This disc closes the bottom of a furnace's round steel shell, 142 mm inside, to which it is welded from below. It carries 60 N of lining and full crucible, and it ties the shell to the base with M4 screws that come up from below at (±36, ±50) and (−15, 55) mm from its centre, where no spanner can reach the upper side. The screw at (−15, 55) also earths the shell. A thermocouple passes at (0, 0) and two insulated heater leads at (38.75, −3) and (53.75, 3), each needing a 9 mm hole. A push on the open lid can tilt the shell with 12 N·m; the disc runs near 240 °C, and 2,000 are made a year.

A plain disc does this, provided that the threads are fixed in it. It is laser cut from 2 mm DC01, with five 5.4 mm holes for M4 clinch nuts. The nuts are pressed in before the lining covers them. The laser cuts their holes along with the outline, and the disc gets stove paint with the shell, the nuts' threads plugged so that the earth screw meets bare metal.

The radius is 70.8 mm, which leaves 0.2 mm to the shell for the weld.

Across screw rows 100 mm apart, 12 N·m pulls with 120 N, or 60 N a screw. The outer four screws lie 61.6 mm from the centre, about 9 mm inside the wall, so the disc bends over a short span there. At 2 mm it is eight times as stiff as a 1 mm sheet.

The three service holes are 9 mm, as asked.

The part in CadQuery (millimetres):

```python
"""Can floor."""

import cadquery as cq

M4_CLINCH = 5.4
PILLAR_PITCH = (72, 100)
CAN_EARTH = (-15, 55)
FLOOR_R, FLOOR_T = 70.8, 2
BORE_R = 31.5
CHAMBER_WALL = 5
WIRE = 1
TAIL_BEND = 3
LEAD_D = 2.5
LEAD_PITCH = 15
PASSAGE = 9  # for the thermocouple and each insulated lead
CHAMBER_R = BORE_R + CHAMBER_WALL
COIL_R = CHAMBER_R + WIRE / 2
LAP_OFFSET = (WIRE + LEAD_D) / 2
LEADS = [(COIL_R + LAP_OFFSET, -TAIL_BEND), (COIL_R + LAP_OFFSET + LEAD_PITCH, TAIL_BEND)]
PILLARS = [(x * PILLAR_PITCH[0] / 2, y * PILLAR_PITCH[1] / 2) for x in (-1, 1) for y in (-1, 1)] + [CAN_EARTH]


def service_holes(plate, pillar_hole):
    """Adds the holes for thermocouple and leads, and those for the clinch nuts."""
    return (
        plate.pushPoints([(0, 0), *LEADS])
        .circle(PASSAGE / 2)
        .pushPoints(PILLARS)
        .circle(pillar_hole / 2)
    )


result = service_holes(cq.Workplane("XY").circle(FLOOR_R), M4_CLINCH).extrude(FLOOR_T)
```
